Pupils pose this robot's arms by hand, and the forearm links upper arm and claw. One design must serve left and right: 40,000 a year. Datum: the elbow's axis.

The upper arm ends in an eye 7.8 mm across and 4.7 mm thick, in a recess that leaves 8.9 mm for anything above it. Its bore is 4.35 mm. On the far side this widens to 5.7 mm for 1.85 mm; on the near side a 5.8 mm groove, 1.35 mm deep, holds an O-ring of 4 x 1 mm that has to grip your pivot. A rib on the eye stands out to radius 4.75. Its ends lie 60 degrees to one side of the upper arm's line, continued past the elbow, and 40 to the other. Against them the forearm must stop at 74 degrees on the right arm and 54 on the left.

The claw's face sits 16.5 mm out. Its stem has two springy prongs, 4.4 mm wide overall, 3.2 thick and 9.2 long, with 0.42 mm barbs facing back at 6.6 mm.

The rib's ends lie 14 degrees short of both stops. A tooth 28 degrees wide, centred on the forearm, therefore meets one end on the right arm and the other on the left, and one shape serves both.

The elbow's pivot is a 4.2 mm journal, moulded on under an 8.4 mm cap. The O-ring grips it and holds the pose. A washer-head screw from the far side seats on the journal's end, so tightening it never clamps the eye. That leaves the friction to the ring alone.

The body is 7 mm thick and widens from 7 mm near the elbow to 10.6 mm at the claw. A socket of 4.6 x 3.4 mm takes the stem. Behind its first 6.6 mm an opening in the inner side gives the barbs room to spread and catch.

It is an ABS moulding. One slide forms the socket and shuts against the pin that forms the opening.

The part in FreeCAD (millimetres):

```python
"""Forearm. z is measured from the middle of its thickness."""

import math

import FreeCAD as App
import Part
from FreeCAD import Vector

DRAFT = 0.6
PILOT = 1.65
JOURNAL = 4.2
EYE_D = 7.8
EYE_T = 4.7
ELBOW_D, ELBOW_H, FOREARM, FOREARM_MID = 8.4, 9, 16.5, 4.7
ELBOW_SEAT, ELBOW_GAP = 1.7, 0.2  # the screw seats on the journal's end and leaves the eye free
STOP_HALF = 14
ELBOW_STOP = (4.05, 4.75)
CLAW_STEM, CLAW_CATCH, CLAW_BARB = (9.2, 4.4, 3.2), 6.6, 0.42  # two prongs, at 2 % of strain


def polygon(points):
    return Part.Face(Part.makePolygon(points + points[:1]))


def oblong(x0, x1, y0, y1):
    return [(x0, y0), (x1, y0), (x1, y1), (x0, y1)]


def both_sides(points):
    """An outline that is symmetric about x, from its upper half."""
    return points + [(x, -y) for x, y in reversed(points) if y]


def prism(points, start, end, angle=DRAFT):
    """The counterclockwise outline at height start, drawn to end; it narrows by angle, or widens if that is negative."""
    inset = abs(end - start) * math.tan(math.radians(angle))
    up = Vector(0, 0, 1)
    near = [Vector(x, y, start) for x, y in points]
    far = []
    for i, p in enumerate(near):
        a = up.cross((p - near[i - 1]).normalize())
        b = up.cross((near[(i + 1) % len(near)] - p).normalize())
        far.append(p + (a + b) * (inset / (1 + a.dot(b))) + Vector(0, 0, end - start))
    sides = [polygon([near[i - 1], near[i], far[i], far[i - 1]]) for i in range(len(near))]
    return Part.Solid(Part.Shell([polygon(near), polygon(far)] + sides))


def cone(d, start, end, angle=DRAFT):
    """A round prism on the z axis."""
    height = abs(end - start)
    r = d / 2
    return Part.makeCone(r, r - height * math.tan(math.radians(angle)), height, Vector(0, 0, start), Vector(0, 0, end - start))


def sector(inner, outer, half, start, end):
    ring = cone(2 * outer, start, end).cut(cone(2 * inner, start, end, -DRAFT))
    t = math.radians(half)
    wedge = both_sides([(2 * outer * math.cos(t), 2 * outer * math.sin(t)), (0, 0)])
    return ring.common(prism(wedge, start, end))


def claw_socket():
    _, width, thick = CLAW_STEM
    socket = prism(oblong(-width / 2 - 0.1, width / 2 + 0.1, -thick / 2 - 0.1, thick / 2 + 0.1), FOREARM + 0.1, FOREARM - CLAW_CATCH)
    return socket.rotated(Vector(0, 0, 0), Vector(1, 1, 1), 120)  # x to y, y to z, z to x


def claw_catch():
    """An opening in the forearm's inner side."""
    length, width, thick = CLAW_STEM
    return prism(oblong(FOREARM - length - 0.4, FOREARM - CLAW_CATCH + 0.1, -width / 2 - CLAW_BARB - 0.15, width / 2 + CLAW_BARB + 0.15), thick / 2 + 0.1, -4, -DRAFT)


eye = EYE_T + ELBOW_GAP - FOREARM_MID

# Drafted both ways from the parting plane.
outline = both_sides([(FOREARM, 5.3), (2, 3.5)])
arm = prism(outline, 0, 3.5, 3).fuse(prism(outline, 0, -3.5, 3)).removeSplitter()
arm = arm.makeFillet(1, [e for e in arm.Edges if e.BoundBox.ZMin > 3.4 and e.BoundBox.XLength > 10])
arm = arm.cut(cone(EYE_D + 2.2, eye, -4, -1))

boss = cone(ELBOW_D, eye, ELBOW_H - FOREARM_MID, 1)
boss = boss.makeFillet(0.6, [e for e in boss.Edges if e.BoundBox.ZMin > ELBOW_H - FOREARM_MID - 0.1])
tooth = sector(ELBOW_STOP[0], EYE_D / 2 + 1.6, STOP_HALF, eye, -3.5)  # the stop's tooth
journal = cone(JOURNAL, eye, ELBOW_SEAT - FOREARM_MID)
arm = arm.fuse([boss, tooth, journal]).removeSplitter()

pilot = cone(PILOT, ELBOW_SEAT - FOREARM_MID, ELBOW_H - FOREARM_MID - 1.4)  # for a tapping screw
pocket = prism(oblong(FOREARM - 5.9, FOREARM - 1.2, -1.3, 1.3), 1, 4, -1)
for tool in (pilot, claw_socket(), claw_catch(), pocket):
    arm = arm.cut(tool)

result = arm.removeSplitter()
Part.show(result)
```
